Beside the inverter's lower cover, the right-hand ASA trim is hollow and open along its inner edge. We need a strip that closes it.

Measure x from the unit's centreline, y back from its front and z up from its foot, in mm. The open edge follows an arc through (x,z) = (149.7,−5), (161,281) and (165.7,570). The lower cover's edge runs 0.1 to 0.5 inside that arc and must come off freely.

Seven tenons on the trim point at the strip, at z 71.5, 91.5, 111.5, 131.5, 180, 200 and 220. Each is 1.1 to 1.2 thick, spans y 9.6 to 13.2 and ends 0.5 outside the arc. Their shoulders stand 2.5 outside it.

Room: y 8 (the trim's front wall) to 15 (a metal lid), and z 23 to 231, where the upper cover's tongue begins.

It sees sun, rain and −20 to 50 °C, but no load beyond handling. Make 30,000 a year.

The strip is moulded in ASA. That stands up to sunlight, and it is the trim's own plastic, so the two can be welded ultrasonically at the tenons with no screw or glue.

It is 2 mm thick and follows the arc from 0.3 to 2.3 outside it. That keeps it clear of the lower cover and 0.2 short of the tenons' shoulders. In depth it runs from y 8.2 to 14.8, which fills the opening but leaves at least 0.2 to the trim's front wall and the lid. It stops at z 228, 3 mm below the upper cover's tongue.

Seven slots go right through the strip. They are 0.06 smaller than the tenons, so the rail grips and stays in place until it is welded. The tenons end 0.2 below the visible face, so none stands proud.

The lower end narrows from full depth at z 46 to 1.5 mm at z 24.

CAD program (OpenSCAD, mm):

```openscad
// Right rail.

$fn = 96;

WIDTH = 405;

FASCIA_DEPTH = 26.5;
RIB = 1.5;
PANEL_EDGE = [[149.7, -5], [161, 281], [165.7, 570]];  // arc between covers and trim
TRIM_DRAFT = 0.55;
TRIM_RIBS = row(22, 20, 281.5);
TRIM_RIB_TIP = 1;
// the rails close the trims beside the lower cover
RAIL_T = 2;
RAIL_GAP = 0.3;
RAIL_Y = [8.2, 14.8];
RAIL_Z = [24, 228];
RAIL_POINT = 22;
TENONS = concat([for (k = [0:3]) TRIM_RIBS[k]], row(3, 20, 200));
TENON_Y = [9.6, 13.2];
PLUG_GRIP = 0.06;

eps = 1;
EDGE_STEPS = 48;

function row(count, pitch, middle = 0) =
    [for (k = [0:count - 1]) middle + pitch * (k - (count - 1) / 2)];

// Centre of the circle through three points.
function arc_centre(a, b, c) =
    let (d = 2 * (a.x * (b.y - c.y) + b.x * (c.y - a.y) + c.x * (a.y - b.y)))
    [((a * a) * (b.y - c.y) + (b * b) * (c.y - a.y) + (c * c) * (a.y - b.y)) / d,
     ((a * a) * (c.x - b.x) + (b * b) * (a.x - c.x) + (c * c) * (b.x - a.x)) / d];

// The panel's right edge, moved outward by grow, from height z0 to z1.
function panel_edge(grow, z0, z1) =
    let (c = arc_centre(PANEL_EDGE[0], PANEL_EDGE[1], PANEL_EDGE[2]),
         r = norm(PANEL_EDGE[0] - c))
    [for (k = [0:EDGE_STEPS])
        let (z = z0 + (z1 - z0) * k / EDGE_STEPS)
        [c.x + sqrt(r * r - (z - c.y) * (z - c.y)) + grow, z]];

// A front view, from depth y0 to y1.
module prism(y0, y1) {
    translate([0, y1, 0])
        rotate([90, 0, 0])
            linear_extrude(y1 - y0)
                children();
}

// Ribs from the trim's open edge outward, drafted for the core.
module trim_ribs(heights, grow = 0) {
    inner = PANEL_EDGE[0].x;
    outer = WIDTH / 2;
    tip = TRIM_RIB_TIP / 2 + grow;
    root = tip + (outer - inner) * tan(TRIM_DRAFT);
    prism(0, FASCIA_DEPTH)
        for (z = heights)
            translate([0, z])
                polygon([[inner, -tip], [outer, -root], [outer, root], [inner, tip]]);
}

// The ribs' tenons for the rail, drafted on their far side.
module tenon_ribs(grow = 0) {
    x0 = PANEL_EDGE[0].x - eps;
    x1 = WIDTH / 2 + eps;
    y0 = TENON_Y[0] - grow;
    function far_side(x) = TENON_Y[1] + grow + (x - PANEL_EDGE[1].x) * tan(TRIM_DRAFT);
    intersection() {
        trim_ribs(TENONS, grow);
        linear_extrude(RAIL_Z[1])
            polygon([[x0, y0], [x1, y0], [x1, far_side(x1)], [x0, far_side(x0)]]);
    }
}

module rail() {
    near = RAIL_Y[0];
    far = RAIL_Y[1];
    low = RAIL_Z[0];
    high = RAIL_Z[1];
    difference() {
        intersection() {
            rotate([90, 0, 90])
                linear_extrude(WIDTH / 2)
                    polygon([[near, low], [near + RIB, low], [far, low + RAIL_POINT],
                             [far, high], [near, high]]);
            prism(0, FASCIA_DEPTH)
                polygon(concat(
                    panel_edge(RAIL_GAP + RAIL_T, low - eps, high + eps),
                    panel_edge(RAIL_GAP, high + eps, low - eps)));
        }
        tenon_ribs(-PLUG_GRIP / 2);
    }
}

rail();
```
